A 60 kg benchtop pipetting machine needs a base that stands on four rubber feet with M8 studs, carries the deck and houses the electrics below it. From the cabinet's centre (x), the door's front face (y) and the bench (z), the base's underside lies at z = 40 and the deck's at 141, with M4 screws at x = 0 and ±200, y = 33 and 519; covers close both sides and screw on from below at x = ±304, and a fascia lies against the front at y = 18. A stop button's contact block, 30 mm wide and 38 mm high, reaches in at x = 294, z = 94, two door magnets on M3 studs pull 6 N each at x = ±257, z = 131, and a drawer, x = -205 to 145 and z = 54 to 124, pulls out through the rear at y = 533.5; we build 300 machines a year. The front wall also passes two push buttons at x = 191 and 223, z = 90, which need 26 mm holes, and holds an M8 door switch at x = 215, z = 128. Six M3 screws hold the fascia and four M4 screws the drawer, which rests on two 14 mm standoffs; three M4 earth studs stand on the floor.

The base brings 60 kg down to four feet, 60 × 9.81 / 4 = 147 N each on average, and must let a wide drawer out at the rear. It is laser-cut and folded from 1.9 mm steel and powder coated, which needs no tool of its own at 300 a year.

One sheet forms the floor and the front and rear walls, 101 mm high. The sides stay open, because the covers close them. Both walls turn inward at the top as 25 mm ledges, which stiffen them and carry the deck. The deck's screws enter clinch nuts, as 1.9 mm of sheet would hold fewer than three turns of an M4 thread.

The feet stand 34 mm from the front wall and 38.5 mm from the rear one, so the load from the walls bends the floor over a short lever only.

The rear opening, 354 × 76.5 mm, leaves the drawer 2 mm at each side and 4 mm above. The front ledge stops between two 38 mm tabs, which hold the magnets. A notch 44 mm high clears the stop button's contacts.

CAD program (CadQuery, mm):

```python
"""Base."""

import cadquery as cq

CLEAR = {3: 3.4, 8: 9}
CLINCH_HOLE = 5.4
STANDOFF_HOLE = 4.2
STUD = 4
PLATE = 1.9
BEND = 2 * PLATE
HALF = 350
LEFT, RIGHT, FRONT, BACK, BOTTOM, TOP = -318, 318, 18, 533.5, 40, 141
LEDGE, FLOOR, BASE_INSIDE = 25, BOTTOM + PLATE, FRONT + PLATE
CATCH_TAB = (238, 276, FRONT, BASE_INSIDE, TOP - LEDGE, 156)
STOP = (294, 94)
KEYS = [(191, 90), (223, 90)]
KEY_ROOM = 26
FEET = [(x, y) for x in (-270, 270) for y in (52, 495)]
SHELL_SCREWS = [(x, y) for x in (-304, 304) for y in (100, 275, 450)]
FASCIA_SCREWS = [(x, z) for x in (-250, 0, 250) for z in (60, 100)]
CATCHES = [(-257, 131), (257, 131)]
DOOR_SWITCH = [(215, 128)]
HATCH = (-207, 147, BACK - PLATE, BACK, 51.5, 128)
DRAWER_RESTS = [(-190, 400), (130, 400)]
EARTHS = [(250, 470),  # the incoming earth has this stud to itself
          (200, 490), (-240, 440)]
DRAWER_SCREWS = [(x, z) for x in (-215, 155) for z in (70, 120)]
DECK_SCREWS = [(x, y) for x in (-200, 0, 200) for y in (33, 519)]


def block(left, right, front, back, bottom, top):
    return cq.Workplane("XY", origin=(left, front, bottom)).box(
        right - left, back - front, top - bottom, centered=False
    )


def drill(plane, points, d):
    """Holes through one thickness of the plate."""
    return plane.pushPoints(points).circle(d / 2).extrude(PLATE)


# The floor, the front and back walls and their ledges
inside = block(LEFT, RIGHT, BASE_INSIDE, BACK - PLATE, FLOOR, TOP - PLATE)
base = (
    block(LEFT, RIGHT, FRONT, BACK, BOTTOM, TOP)
    .edges("|X").fillet(BEND)
    .cut(inside.edges("|X").fillet(BEND - PLATE))
    .cut(block(LEFT, RIGHT, FRONT + LEDGE, BACK - LEDGE, TOP - BEND, TOP))
)

# The front ledge stops short of the catch tabs, with a relief at each end
relief_bottom = TOP - BEND - PLATE
ledge_end = block(CATCH_TAB[0] - PLATE, RIGHT, FRONT, FRONT + LEDGE, relief_bottom, TOP)
wall_end = block(CATCH_TAB[0], RIGHT, FRONT, BASE_INSIDE, relief_bottom, TOP).union(block(*CATCH_TAB))
base = (
    base.cut(ledge_end)
    .cut(ledge_end.mirror("YZ"))
    .union(wall_end)
    .union(wall_end.mirror("YZ"))
)

# Openings for the stop button's contacts and the drawer
stop_room = block(STOP[0] - 20, HALF, FRONT, BASE_INSIDE, STOP[1] - 22, STOP[1] + 22)
base = base.cut(stop_room.edges("|Y").fillet(3)).cut(block(*HATCH).edges("|Y").fillet(3))

# Holes in the front wall
front = cq.Workplane("XZ", origin=(0, BASE_INSIDE, 0))
base = (
    base.cut(drill(front, KEYS, KEY_ROOM))
    .cut(drill(front, FASCIA_SCREWS + CATCHES, CLEAR[3]))
    .cut(drill(front, DOOR_SWITCH, CLEAR[8]))
)

# Holes in the back wall
back = cq.Workplane("XZ", origin=(0, BACK, 0))
base = base.cut(drill(back, DRAWER_SCREWS, CLINCH_HOLE))

# Holes in the floor
floor = cq.Workplane("XY", origin=(0, 0, BOTTOM))
base = (
    base.cut(drill(floor, FEET, CLEAR[8]))
    .cut(drill(floor, SHELL_SCREWS, CLINCH_HOLE))
    .cut(drill(floor, DRAWER_RESTS, STANDOFF_HOLE))
    .cut(drill(floor, EARTHS, STUD))
)

# Holes in the ledges
ledges = cq.Workplane("XY", origin=(0, 0, TOP - PLATE))
base = base.cut(drill(ledges, DECK_SCREWS, CLINCH_HOLE))

# The piece's origin is the middle of its underside
result = base.translate((0, -(FRONT + BACK) / 2, -BOTTOM))
```
